To open a rover's lid, one hand pulls up at the middle of its rear edge, against magnets and stiff hinges. The lid lies flat and offers no grip. Dimensions are from the lid's top face and rear edge.

- Two M3 screws come up through the lid 31 mm ahead of the edge, 50 mm to either side of the middle. They stand 4 mm above the lid.
- The body's rear panel is 1 mm behind the edge. Gloved fingers must get between it and the grip.
- Opening takes about 40 N; design for 60 N.
- Nothing may reach further than 25 mm behind the edge, so that the wheels stay the rearmost part.
- Dusty hall, room temperature.
- Five a year.

Fingers need a lip that hangs behind the lid, and a broad foot to spread the pull. Five a year suit a PETG print.

The foot is 144 x 44 x 7 mm. From its rear a lip 90 mm wide slopes down at 45 degrees to 16 mm below the lid's top and 25 mm behind its edge, just at the limit. That leaves 19 mm between the lip's lower end and the rear panel, enough for a gloved fingertip of 16 to 18 mm. A drop of only 10 mm would leave 13 mm, which is 3 to 5 mm too little. The part is printed on its top face, from which a 45 degree lip rises without supports.

At its root the lip is about 5 mm thick. With 60 N acting 18 mm out, it bends to 3 MPa, which also holds across the layers.

The screws go into M3 brass inserts, melted into two blind holes 4 mm wide and 5.5 deep. They take more than the pull, because the foot pries about its front edge: 60 x 62/9 = 413 N, or 207 N each. Their pull-out strength is to be tested.

The part in CadQuery (millimetres):

```python
"""Handle. z = 0 is the lid's top face; x runs rearward, and x = 0 lies 18 mm ahead of the lid's rear edge.

HANDLE_X and STRIKE_X are counted from the rover's middle, 238 mm ahead of that edge.
"""

import cadquery as cq

SIDES = (-1, 1)
HANDLE_X, HANDLE_L, HANDLE_W, HANDLE_T, HANDLE_R = 220, 144, 44, 7, 5
GRIP_L, GRIP_DROP, GRIP_TIP = 90, 16, 5  # the handle's lip leaves the fingers 19 behind the rear panel
STRIKE_X = 207
STRIKE_PITCH = 100
INSERT_D = 4
INSERT_HOLE = 5.5

HANDLE_SCREWS = [(STRIKE_X, s * STRIKE_PITCH / 2) for s in SIDES]

plate = (
    cq.Workplane("XY")
    .box(HANDLE_W, HANDLE_L, HANDLE_T, centered=(True, True, False))
    .edges("|Z")
    .fillet(HANDLE_R)
    .faces(">Z")
    .edges()
    .chamfer(1)
)

grip = (
    cq.Workplane("XZ", origin=(HANDLE_W / 2, 0, 0))
    .polyline([
        (-2, 0),
        (0, 0),
        (GRIP_DROP, -GRIP_DROP),
        (GRIP_DROP + GRIP_TIP, -GRIP_DROP),
        (GRIP_DROP + GRIP_TIP, HANDLE_T - GRIP_DROP - GRIP_TIP),
        (0, HANDLE_T),
        (-2, HANDLE_T),
    ])
    .close()
    .extrude(GRIP_L / 2, both=True)
)

inserts = (
    cq.Workplane("XY")
    .pushPoints([(x - HANDLE_X, y) for x, y in HANDLE_SCREWS])
    .circle(INSERT_D / 2)
    .extrude(INSERT_HOLE)
)

result = plate.union(grip).cut(inserts)
```
